A robot carriage drives itself along a steel beam by a pinion on a toothed rack. This part carries the rack along the beam.

Datum: the lower back edge of the rack, at one end.

- Rack: 29 × 29 mm in section and 2,036 mm long, teeth facing forward. Sixteen M8 screws come down through it, 10 mm in front of its back, at 125 mm pitch, the first 80.4 mm from the end. They reach 10 mm below it.
- Beam: a vertical steel face 6 mm behind the rack's back, from 31 mm above the datum to 68 mm below.
- Pinion: level with the rack. Its tips pass 23 mm in front of the rack's back.
- Thrust along the rack is up to 3 kN. The teeth also push the rack back with 1.1 kN.
- The rack must lie parallel to the guide rail on the same beam.
- Dry soil and dust. 20 a year.

The rack needs a straight seat 2 m long on a beam that welding will have bent a little. I weld on a 25 × 30 mm bright flat bar of S235 and mill the rack's step afterwards, parallel to the rail.

The step is 5 mm deep and leaves a lip 6 mm wide between rack and beam. The lip takes the 1.1 kN that pushes the rack back, and locates the rack along its whole length, so the screws only clamp. The seat is 19 mm wide. That puts the screws, 10 mm from the back, near its middle, and the rack overhangs it by 10 mm with its teeth. The bar's front also stays 4 mm behind the pinion's tips, so a pinion set slightly low doesn't rub on it.

Under the step 25 mm of steel remain, tapped M8 right through. The holes are drilled after welding, in line with the step.

The model, in CadQuery:

```python
"""Rack ledge. The rack lies in its milled step, and overhangs it with its teeth."""

import math
import cadquery as cq

RACK_M = 3
RACK_TEETH = 216
RACK_PITCH = 125
RACK_HOLES = 16
LEDGE_W = 25
LEDGE_H = 30
LEDGE_BACK = 6
LEDGE_LIP = 5
RACK_L = RACK_TEETH * math.pi * RACK_M

result = (
    cq.Workplane("YZ")
    .polyline([
        (LEDGE_BACK - LEDGE_W, LEDGE_LIP - LEDGE_H),
        (LEDGE_BACK, LEDGE_LIP - LEDGE_H),
        (LEDGE_BACK, LEDGE_LIP),
        (0, LEDGE_LIP),
        (0, 0),
        (LEDGE_BACK - LEDGE_W, 0),
    ])
    .close()
    .extrude(round(RACK_L))
    .copyWorkplane(cq.Workplane("XY", origin=(RACK_L / 2, -10, 0)))
    .rarray(RACK_PITCH, 1, RACK_HOLES, 1)
    .hole(8)
)
```
